Subject: propeller blade, clockwise rotor (seen from above), 80,000 a year.

Two of these blades hang on each clockwise rotor of a camera drone and swing freely, so that they can be folded by hand. Each turns on a shouldered screw: shoulder 3 mm in diameter and 2.75 mm long, head 4.4 mm, standing on the motor's flat top. The screw's axis is 5.5 mm from the rotor's.

Each blade gives up to 0.9 N of lift at 14,000 rpm and a third of that in hover, where efficiency decides the flight time. The next rotor turns 156 mm away, so keep the swept circle within 140 mm. Expect grass, grit and the odd branch. Every gram counts.

Efficiency asks for a large circle, so the tip lies 61 mm from the pivot and sweeps 133.5 mm. The pitch is 20° near the root, where the air meets the blade slowly, and falls to 9° at the tip. Seen from above, the blade is widest, 13.2 mm, at 18 mm from the pivot.

Speed sets the strength. About 0.9 g, centred some 33 mm from the rotor axis, pulls with roughly 65 N at 14,000 rpm. The eye is 6 mm across, 2.6 mm high, with a 3.2 mm bore; beside the bore 7.3 mm² remain, so about 9 MPa. The screw's shoulder leaves it 0.15 mm of end play to swing.

PA6-GF30 is stiff enough for thin sections and takes knocks. Injection moulding gives the twist at no extra cost per blade, but the melt has to reach the edges: the trailing edge is 0.5 mm thick, and the section thins only from 1.25 mm at the widest chord to 0.95 mm at the tip.

CAD program (CadQuery, mm):

```python
"""Propeller blade A. Turns clockwise, seen from above."""

import math
import cadquery as cq

EYE_D = 6
EYE_H = 2.6
EYE_BORE_D = 3.2
BLADE = [  # along the blade, leading and trailing edge, height of the chord's middle, pitch angle, thickness
    (1.7, -2.2, 2.2, 1.3, 0, 2),
    (4, -3.2, 3.6, 1.45, 5, 1.9),
    (8, -3.8, 5.2, 2.15, 15, 1.6),
    (12, -4.4, 6.9, 2.7, 20, 1.4),
    (18, -4.8, 8.4, 2.8, 20, 1.25),
    (26, -4.8, 8.2, 2.7, 17.5, 1.15),
    (36, -4.6, 7.3, 2.6, 14, 1.1),
    (46, -4.1, 5.7, 2.6, 11.5, 1.05),
    (54, -3.6, 4.2, 2.6, 10, 1),
    (61.3, -2.7, 2.5, 2.6, 9, 0.95),
]
BLADE_EDGE, BLADE_TIP_R = 0.5, 1.4  # blunt enough to fill
EYE_RELIEF_D, EYE_RELIEF_Z = 7.2, 1.9  # a curved step parts the eye from the blade's root


def tan(degrees):
    return math.tan(math.radians(degrees))


def smooth(rows, s):
    """The row whose first value is s, on smooth curves that pass through the rows and never overshoot them."""
    rates = [[(v - u) / (b[0] - a[0]) for u, v in zip(a, b)] for a, b in zip(rows, rows[1:])]
    slopes = [rates[0], *([2 * p * q / (p + q) if p * q > 0 else 0 for p, q in zip(a, b)] for a, b in zip(rates, rates[1:])), rates[-1]]
    k = max(j for j in range(len(rows) - 1) if rows[j][0] <= s)
    h = rows[k + 1][0] - rows[k][0]
    t = (s - rows[k][0]) / h
    return [(1 + 2 * t) * (1 - t) ** 2 * a + t * (1 - t) ** 2 * h * p + t * t * (3 - 2 * t) * b + t * t * (t - 1) * h * q
            for a, b, p, q in zip(rows[k], rows[k + 1], slopes[k], slopes[k + 1])]


def even(rows, step):
    """Rows at even steps: a loft through uneven sections bulges."""
    span = rows[-1][0] - rows[0][0]
    count = round(span / step)
    return [smooth(rows, rows[0][0] + span * k / count) for k in range(count + 1)]


def blade_stations():
    """At even steps along the blade: leading edge, trailing edge, and the thickness between them."""
    return [(cq.Vector(x, lead, z + (trail - lead) / 2 * tan(pitch)), cq.Vector(x, trail, z - (trail - lead) / 2 * tan(pitch)), t) for x, lead, trail, z, pitch, t in even(BLADE, 2.5)]


sections = []
for lead, trail, t in blade_stations():
    chord, edge = trail - lead, max(BLADE_EDGE, 2 * t - 2.6)  # blunt only where it runs into the eye
    camber = 0.05 * max(chord.Length - 6, 0)
    poles = ((0, 0, edge / 2), (0, 0, 0.5 * t), (0.3, camber, 0.6 * t), (0.85, camber, 0.55 * t), (1, 0, edge / 2))  # along the chord, camber, half thickness: a round nose and a tapering tail
    back, face = ([lead + chord * f + cq.Vector(0, 0, rise + side * half) for f, rise, half in poles] for side in (1, -1))
    sections.append(cq.Wire.assembleEdges([
        cq.Edge.makeBezier(back),
        cq.Edge.makeLine(back[-1], face[-1]),
        cq.Edge.makeBezier(face[::-1]),
        cq.Edge.makeLine(face[0], back[0]),
    ]))

# rounded corners at the tip
tip, lead, trail = BLADE[-1][:3]
tip_outline = (
    cq.Workplane("XY", origin=(0, 0, -1))
    .polyline([(tip - 4, lead - 1.1), (tip - 0.05, lead + 0.1), (tip - 0.05, trail - 0.1), (tip - 4, trail + 1.5)])
    .close()
    .extrude(10)
    .edges("|Z and >X")
    .fillet(BLADE_TIP_R)
)
tip_waste = (
    cq.Workplane("XY", origin=(tip - BLADE_TIP_R - 0.3, -6, 0))
    .box(BLADE_TIP_R + 1.3, 12, 8, centered=False)
    .cut(tip_outline)
)

eye_relief = cq.Workplane("XY", origin=(0, 0, EYE_RELIEF_Z)).circle(EYE_RELIEF_D / 2).extrude(2 * EYE_H - EYE_RELIEF_Z)
eye = cq.Workplane("XY").circle(EYE_D / 2).extrude(EYE_H)
eye_bore = cq.Workplane("XY", origin=(0, 0, -1)).circle(EYE_BORE_D / 2).extrude(EYE_H + 2)

blade = (
    cq.Workplane(obj=cq.Solid.makeLoft(sections))
    .cut(tip_waste)
    .cut(eye_relief)
    .union(eye)
    .cut(eye_bore)
)

result = blade
```
